Wet chips, some of them long and tangled, must be moved along a cast trough with a round bottom of 45 mm radius. The conveying screw lies on that bottom's axis and is driven from the rear at 20 rpm by a gear motor of 35 N m, at its peak 60 N m, behind a thermal motor breaker. Measured forward from the motor's seat, a steel plug 61.8 mm across, to which the screw is welded, reaches from 204 to 264 mm; the trough's front wall is at 2,095 mm. A ramp and a chip outlet lie behind 195 mm and must stay free. There is no front bearing, so the screw may rest in the trough. Coolant runs over it all day. Two go into each machine, 800 a year.

Long swarf winds itself round a central shaft, so this screw has none: it is an open coil of 15 mm round bar, wound at 84 mm pitch. S235 bends and welds easily, and galvanising after welding protects it from coolant.

The coil is 86 mm outside, 2 mm clear of the trough all round when centred, and 56 mm inside, which slips over the plug once that is turned down to 55.8 mm. Twenty-two turns make 1,848 mm. They start at 212 mm, clear of the ramp, and end about 27 mm short of the front wall. At 20 rpm chips advance at most 20 x 84 = 1,680 mm a minute.

The drive torque bends the bar. For the rated 35 N m, 12 mm would just do: 35,000 / (π x 12³ / 32) = 206 MPa, under the 235 MPa yield. But a jam at about 40 N m would start to unwind or tighten such a coil for good, and the motor's protection doesn't trip before that: a thermal breaker needs seconds, while the jammed motor gives up to 60 N m at once, which is 354 MPa in a 12 mm bar.

The jam therefore sets the bar's size, 15 mm: 60,000 / (π x 15³ / 32) = 181 MPa. The trough allows no more than 86 mm outside, so the bar is wound to a mean diameter of 71 mm, and the 56 mm left inside is too narrow for a plug of 61.8 mm. The plug's designer is asked to turn it down to 55.8 mm.

The part in build123d (millimetres):

```python
"""Auger. z runs forward along its axis from the coil's rear end, which lies 212 mm in front of the motor's seat."""

from functools import cache
from build123d import *

BACK = (0, 1, 0)
AUGER_BAR = 15  # a jam at the motor's peak of 60 N m doesn't bend it for good
AUGER_COIL = 71  # mean diameter
AUGER_PITCH = 84
AUGER_TURNS = 22


@cache
def make_auger():
    with BuildPart() as auger:
        coil = Wire([Edge.make_helix(AUGER_PITCH, AUGER_PITCH, AUGER_COIL / 2, (0, 0, k * AUGER_PITCH)) for k in range(AUGER_TURNS)])
        with BuildSketch(Plane(coil @ 0, z_dir=BACK)):
            Circle(AUGER_BAR / 2)
        sweep(path=coil, is_frenet=True)
    return auger.part


result = make_auger()
```
